We need a mount that holds a swivel caster above a hole in a robot's base plate, so that the caster sits partly inside the machine. Datum: the caster's swivel axis, on the plate's top face.

- The plate has a 96 mm round hole on the axis and M5 threads at (±70, ±20).
- The caster's 60 × 60 mm top plate must bear at 25 mm above the datum, from below. Its four 5.5 mm holes are on a 48 mm square.
- A battery plate arches over the mount. It leaves 114 mm of width up to 31 mm high, and 166 mm up to 9 mm, screw heads included. The battery slides out over the mount, its underside 30 mm above the datum; screw tips must stay below it too.

The caster carries 149 N at rest; allow 450 N for knocks. A door sill pushes it back with 160 N at the wheel's axle, 48.5 mm below the bearing face. Floors are wet. Two go into each robot, 300 a year.

The caster must hang 25 mm above the plate, under a low arch. A hat-shaped strip does that in one piece: laser cut from 4 mm S235, bent four times and zinc plated against the wet.

The legs stand 98 mm apart inside, just clear of the 96 mm hole. The top ends at 29 mm, 1 mm under the sliding battery, and the feet span 160 mm of the 166 mm allowed. Button heads on 4 mm feet reach about 7 mm, below the 9 mm step.

The caster's screws come from below into M5 threads in the top. At 4 mm they get five turns, so no nuts are needed where a spanner would not fit. M5 × 8 screws, through 1 mm washers and the caster's 2.5 mm plate, end at 25 + 8 - 3.5 = 29.5 mm, just below the battery; 10 mm screws would hit it.

At 450 N the top bends with 225 × 27 = 6.1 N·m. Across the threaded holes that gives 6,100 / 139 = 44 MPa. The strip is 62 mm wide, so the sill's push loads the legs along their deep side.

CAD program (FreeCAD, mm):

```python
"""Caster bridge."""

import math
import FreeCAD as App
import Part
from FreeCAD import Vector

CLEAR = {3: 3.4, 4: 4.5, 5: 5.5, 6: 6.6, 8: 9}
BASE_Z = 50
BASE_T = 5
BASE_TOP = BASE_Z + BASE_T
CASTER_H = 80
CASTER_HOLES = (48, 48)
BRIDGE_T, BRIDGE_W, BRIDGE_SPAN, BRIDGE_FOOT, BRIDGE_HOLES = 4, 62, 102, 29, (140, 40)


def hat(span, foot, rise, t):
    return [(-span / 2 - foot, t / 2), (-span / 2, t / 2), (-span / 2, rise + t / 2), (span / 2, rise + t / 2), (span / 2, t / 2), (span / 2 + foot, t / 2)]


BRIDGE_PATH = hat(BRIDGE_SPAN, BRIDGE_FOOT, CASTER_H - BASE_TOP, BRIDGE_T)
SIDES = (-1, 1)


def grid(size, centre=(0, 0)):
    """The corners of a rectangle; two points if one side is 0."""
    return sorted({(centre[0] + i * size[0] / 2, centre[1] + j * size[1] / 2) for i in SIDES for j in SIDES})


def rods(d, z0, z1, spots=((0, 0),)):
    return [Part.makeCylinder(d / 2, z1 - z0, Vector(x, y, z0)) for x, y in spots]


def bent(path, thick, radius, width):
    """Sheet along a middle line in X and Z, with its inside bend radius."""
    line = [Vector(x, 0, z) for x, z in path]
    ways = [(b - a).normalize() for a, b in zip(line, line[1:])]
    pairs = list(zip([ways[0], *ways], [*ways, ways[-1]]))
    mitres = [Vector(-(u + v).z, 0, (u + v).x) * (thick / 2 / (1 + u.dot(v))) for u, v in pairs]
    points = [p - m for p, m in zip(line, mitres)] + [p + m for p, m in zip(line, mitres)][::-1]
    section = Part.Face(Part.makePolygon(points + points[:1]))
    section.translate(Vector(0, -width / 2, 0))
    sheet = section.extrude(Vector(0, width, 0))

    inside, outside = [], []
    for p, m, (u, v) in zip(line[1:-1], mitres[1:], pairs[1:]):
        inward = m * math.copysign(1, u.x * v.z - u.z * v.x)
        inside.append(p + inward)
        outside.append(p - inward)
    for corners, r in ((inside, radius), (outside, radius + thick)):
        edges = [e for e in sheet.Edges if any((e.CenterOfMass - c).Length < 0.001 for c in corners)]
        sheet = sheet.makeFillet(r, edges)
    return sheet


def make_caster_bridge():
    part = bent(BRIDGE_PATH, BRIDGE_T, BRIDGE_T, BRIDGE_W)
    holes = rods(CLEAR[5], 0, BRIDGE_T, grid(BRIDGE_HOLES))
    holes += rods(5, 0, CASTER_H, grid(CASTER_HOLES))
    return part.cut(holes)


result = make_caster_bridge()
Part.show(result)
```
